Safety laser scanners watch the floor from outside the two rear corners of a machine. Each needs a bracket on the rear wall.

Datum for the right corner: rear wall face and the side line, which is the corner post's outer face. The side wall stands 13 further in. The left is its mirror image.
- Scanner: 0.7 kg, back 106 x 50, four M5 threads on 80 x 30, M12 plug in the middle of its back. Its head's centre is 57 in front of the back.
- The head's centre must stand 96 behind the wall and 3 outside the side line, with the scanner looking out along the corner's diagonal.
- Wall: M6 threads 202 and 238 inside the side line, level with the scanner's middle.
- It must survive a 100 N knock on the head.
- People brush past it.
- 240 a year, ideally a single part number.

The scanner looks out at 45° while its screws lie on a flat wall, so the bracket has to make that turn. A strip of S235, 4 mm thick and 60 wide, does it with one bend of 90° and one of 45°.

The wing behind the scanner is 110 long, with four 5.5 holes and a 20 mm hole for the plug. A web of about 133 leads back to the wall, and an 80 mm leg lies flat on it under two M6 screws.

A 100 N knock acts about 225 from the nearer wall screw: 22.5 N m. The weakest section there, beside the 6.6 hole, has 53.4 × 4²/6 = 142 mm³. That gives 158 N/mm², below the 235 yield.

All holes are symmetrical about the strip's middle height. Turned upside down, the same piece fits the left corner. It is tumbled, since people brush past its edges, and powder coated.

The part in FreeCAD (millimetres):

```python
"""Scanner bracket for the right corner; turned over, it serves the left. The origin is the middle of the scanner's back; y looks out along the corner's diagonal, and z is up"""

import math
import FreeCAD as App
import Part
from FreeCAD import Vector

CLEAR = {3: 3.4, 4: 4.5, 5: 5.5, 6: 6.6, 8: 9, 10: 11, 12: 13.5, 16: 17.5}  # ISO 273 medium
WIDTH = 2330
DEPTH = 2740
PANEL_BACK = 1
SCANNER, SCANNER_SCREWS = (106, 50, 57), (80, 30)  # its width and height, and how far its head stands from its back
SCANNER_HEAD = (WIDTH / 2 + 3, DEPTH + 95)
SCANNER_BRACKET_T, SCANNER_BRACKET_H, SCANNER_WING, SCANNER_LEG = 4, 60, (60, 50), 80
Z = Vector(0, 0, 1)


def grid(dx, dz):
    """The four corners of a rectangle."""
    return [Vector(i * dx / 2, 0, j * dz / 2) for i in (-1, 1) for j in (-1, 1)]


def drill(shape, spots, d, depth, way):
    return shape.cut([Part.makeCylinder(d / 2, depth, spot, way) for spot in spots])


def folded(path, t, length, radius=None):
    """Sheet of thickness t on the left of a path in XY, extruded half its length each way. Its inside radius is t unless another is given."""
    points, radius = [Vector(*p) for p in path], radius or t
    left = [Z.cross((b - a).normalize()) for a, b in zip(points, points[1:])]
    other = [p + (m + n) * (t / (1 + m.dot(n))) for p, m, n in zip(points, left[:1] + left, left + left[-1:])]
    section = Part.Face(Part.makePolygon(points + other[::-1] + points[:1]))
    section.translate(Vector(0, 0, -length / 2))
    sheet = section.extrude(Vector(0, 0, length))
    for p, q, m, n in zip(points[1:], other[1:], left, left[1:]):
        outer, inner = (p, q) if m.cross(n).z > 0 else (q, p)
        for corner, r in ((outer, radius + t), (inner, radius)):
            sheet = sheet.makeFillet(r, [e for e in sheet.Edges if e.CenterOfMass.distanceToPoint(corner) < 0.01])
    return sheet


SCANNER_FRAME = App.Placement(Vector(*SCANNER_HEAD, 0), App.Rotation(Z, -45)) * App.Placement(Vector(0, -SCANNER[2], 0), App.Rotation())  # the middle of the right scanner's back; y looks out along the corner's diagonal
SCANNER_LEG_Y = DEPTH - PANEL_BACK + SCANNER_BRACKET_T
SCANNER_WEB = (SCANNER_FRAME.multVec(Vector(-SCANNER_WING[0], 0, 0)).y - SCANNER_LEG_Y) * math.sqrt(2)
SCANNER_LEG_PLACE = App.Placement(Vector(-SCANNER_WING[0], -SCANNER_WEB, 0), App.Rotation(Z, 45))
SCANNER_LEG_SPOTS = [SCANNER_LEG_PLACE.multVec(Vector(-SCANNER_LEG * k, 0, 0)) for k in (0.35, 0.8)]

t, (inner, outer), wing = SCANNER_BRACKET_T, SCANNER_WING, Vector(0, -1, 0)
leg = SCANNER_LEG_PLACE.Rotation.multVec(wing)
leg_end = SCANNER_LEG_PLACE.multVec(Vector(-SCANNER_LEG, 0, 0))

bracket = folded([(outer, 0, 0), (-inner, 0, 0), (-inner, -SCANNER_WEB, 0), (leg_end.x, leg_end.y, 0)], t, SCANNER_BRACKET_H)
bracket = drill(bracket, grid(*SCANNER_SCREWS), CLEAR[5], t, wing)
bracket = drill(bracket, [Vector(0, 0, 0)], 20, t, wing)  # for the M12 plug
bracket = drill(bracket, SCANNER_LEG_SPOTS, CLEAR[6], t, leg)

result = bracket
Part.show(result)
```
